This column ties a solar clamp to its rail. Heights are from the rail's top face.

The rail's slot has a 7.5 mm mouth through 4.5 mm lips, above a room 15 mm wide and 9.3 mm high. The column enters from above, locks after a quarter turn clockwise, stays locked, and cuts the lips' anodising to earth the rail. A 4 mm ball on the slot's floor, under a spring 4 mm in diameter, 5.8 mm long when free and 4.97 mm with the column locked, must lift it; hold both captive.

A 1/4-20 UNC bolt enters from the top, its tip working between 5.8 and 23.9 mm. Its 9.5 mm collar must stop at 28.8 mm. Two flat legs, 9.8 mm apart, slide on the column down to 6.8 mm and turn it. Locked, they run across the rail; no other fit is allowed.

Pull is 5.4 kN. Rain must drain. 1,000,000 a year.

One cold-formed piece of 304 stainless carries the whole pull; only the neck, an undercut, is turned.

The foot is 7.1 x 14.6 mm: it passes the mouth one way and laps each lip by 3.55 mm the other. Two corners are rounded to turn; two square ones stop it. At 8.5 mm high it can be pressed down 0.8 mm. Lugs 0.6 mm above the ribs then clear the lips, and spring back into the mouth. Sharp ribs bite the lips.

The ball's pocket, 7.6 mm deep with a staked rim, ends below the neck. The 7 mm neck sees 5,400 / 38.5 mm² = 140 MPa, its root more.

Above it, a hexagon 9.525 mm across flats is stretched to 13 mm along the foot. Its other flats, 11.3 mm apart, cannot enter the legs.

The thread is tapped 24.3 mm deep, 1.3 mm beyond the bolt's lowest tip. A 2 mm hole drains the bore's floor.

CAD program (build123d, mm):

```python
"""Post. The foot stands on z = 0 and lies along x. The stroke that stakes the ball in also coins its teeth and lugs."""

from math import radians, tan
from build123d import *

THREAD_D = 6.35
POST_AF = 9.525
POST_AC = 13  # the hexagon is drawn out along the foot, so that the legs fit it only in line with the foot
POST_LENGTH = 27.4
POST_CHAMFER = 8
POST_LIFT = 1.4  # of the hexagon over the rail
NECK_D = 7
NECK_TOP_R = 0.7
NECK_ROOT_R = 1
TAP_DRILL = 5.3
TAP_DEPTH = 24.3  # with a bottoming tap
BORE_DEPTH = 26.2
MOUTH_D = 7.4
DRAIN_D = 2  # through one flat, at the bore's floor
DRILL_POINT = 118
FOOT_LENGTH = 14.6
FOOT_W = 7.1
FOOT_T = 8.5  # to the crests of its teeth; so thick that the ball's pocket ends under the neck
FOOT_TOOTH_H = 0.6  # two sharp ribs on each end bite the lips and bond the rail
LEAD_IN = 1.1  # the leading rib's flank runs on to the foot's side, and draws it under the lip
COIN_STOCK = 0.1  # on top of the foot, for teeth and lugs
LUG_H = 0.6  # over the teeth
POCKET_D = 4.2
POCKET_DEPTH = 7.6
RIM_D = 3.5  # staked over the ball
STAKE_DEPTH = 0.3
SLOT_MOUTH = 7.5
LIP_T = 4.5
HEX_Z = FOOT_T + LIP_T + POST_LIFT
POST_H = HEX_Z + POST_LENGTH
POST_DROP = (POST_AC - POST_AF) / 2 * tan(radians(POST_CHAMFER))
BORE_FLOOR = POST_H - BORE_DEPTH
DRAIN_Z = BORE_FLOOR + DRAIN_D / 2
TOOTH_ROOT = FOOT_T - FOOT_TOOTH_H
BLANK_T = TOOTH_ROOT + COIN_STOCK
ON_BASE = (Align.CENTER, Align.CENTER, Align.MIN)


def point_depth(d):
    return d / 2 / tan(radians(DRILL_POINT / 2))


def corners(sketch, *points):
    return [sketch.vertices().sort_by_distance((*point, 0))[0] for point in points]


def post_outline():
    """The hexagon, with its long way along x."""
    end, side = POST_AC / 2, POST_AF / 2
    flat = end - side * tan(radians(30))
    with BuildSketch(mode=Mode.PRIVATE) as outline:
        Polygon((end, 0), (flat, side), (-flat, side), (-end, 0), (-flat, -side), (flat, -side), align=None)
    return outline.sketch


def foot_outline():
    """Two corners are cut to the turning circle; the two square ones stop the twist."""
    with BuildSketch(mode=Mode.PRIVATE) as outline:
        Circle(FOOT_LENGTH / 2)
        Rectangle(FOOT_LENGTH, FOOT_W, mode=Mode.INTERSECT)
        for quarter in (Align.MIN, Align.MAX):
            Rectangle(FOOT_LENGTH / 2, FOOT_W / 2, align=quarter)
    return outline.sketch


def foot_end():
    """The +x half of the foot as coined, before it is cut to its outline; it leads with its -y edge."""
    side = FOOT_W / 2
    with BuildPart(mode=Mode.PRIVATE) as end:
        Box(FOOT_LENGTH, FOOT_W, TOOTH_ROOT, align=(Align.MIN, Align.CENTER, Align.MIN))
        # Teeth
        with BuildSketch(Plane.YZ.offset(SLOT_MOUTH / 2)):
            with Locations((LEAD_IN - side, 0), (side - LEAD_IN, 0)):
                Polygon((-FOOT_TOOTH_H, TOOTH_ROOT), (FOOT_TOOTH_H, TOOTH_ROOT), (0, FOOT_T), align=None)
        extrude(amount=FOOT_LENGTH / 2)
        # Lug
        Box(side, side, FOOT_T + LUG_H, align=(Align.MIN, Align.MAX, Align.MIN))
        # Lead-in, on teeth and lug
        with BuildSketch(Plane.YZ):
            with Locations((-side, FOOT_T - LEAD_IN)):
                Polygon((0, 0), (side, side), (0, side), align=None)
        extrude(amount=FOOT_LENGTH, mode=Mode.SUBTRACT)
    return end.part


staked = True

neck = NECK_D / 2
root = TOOTH_ROOT if staked else BLANK_T
waist = FOOT_T + LIP_T / 2
with BuildPart() as post:
    # Neck and column
    with BuildSketch(Plane.XZ) as profile:
        Polygon((0, 0), (POST_AF / 2, 0), (POST_AF / 2, root), (neck, root), (neck, HEX_Z), (POST_AC / 2, HEX_Z),
                (POST_AC / 2, POST_H - POST_DROP), (POST_AF / 2, POST_H), (0, POST_H), align=None)
        fillet(corners(profile, (neck, root)), NECK_ROOT_R)
        fillet(corners(profile, (neck, HEX_Z)), NECK_TOP_R)
    revolve(axis=Axis.Z)
    # Foot
    if staked:
        end = foot_end()
        with PolarLocations(0, 2):
            add(end)
    else:
        Cylinder(FOOT_LENGTH, root, align=ON_BASE)
    with BuildPart(mode=Mode.INTERSECT):
        extrude(foot_outline(), amount=waist)
        extrude(Pos(Z=waist) * post_outline(), amount=POST_H)
    # Detent pocket, tapped bore and drain
    Cylinder(POCKET_D / 2, POCKET_DEPTH, align=ON_BASE, mode=Mode.SUBTRACT)
    with BuildSketch(Plane.XZ):
        Polygon((0, BORE_FLOOR - point_depth(TAP_DRILL)), (TAP_DRILL / 2, BORE_FLOOR), (TAP_DRILL / 2, POST_H - TAP_DEPTH),
                (THREAD_D / 2, POST_H - TAP_DEPTH), (THREAD_D / 2, POST_H - (MOUTH_D - THREAD_D) / 2),
                (MOUTH_D / 2, POST_H), (0, POST_H), align=None)
    revolve(axis=Axis.Z, mode=Mode.SUBTRACT)
    with BuildSketch(Plane.XZ):
        with Locations((0, DRAIN_Z)):
            Circle(DRAIN_D / 2)
    extrude(amount=-POST_AF, mode=Mode.SUBTRACT)
    if staked:
        # A ring punch leaves a groove and drives the rim in
        with BuildSketch(Plane.XZ):
            Polygon((RIM_D / 2, 0), (POCKET_D / 2, 0), (POCKET_D / 2, 2 * STAKE_DEPTH), align=None)
        revolve(axis=Axis.Z)
        with BuildSketch(Plane.XZ):
            with Locations((POCKET_D / 2 + STAKE_DEPTH, 0)):
                Polygon((0, 0), (STAKE_DEPTH, 0), (STAKE_DEPTH, STAKE_DEPTH), align=None)
        revolve(axis=Axis.Z, mode=Mode.SUBTRACT)

result = post.part
```
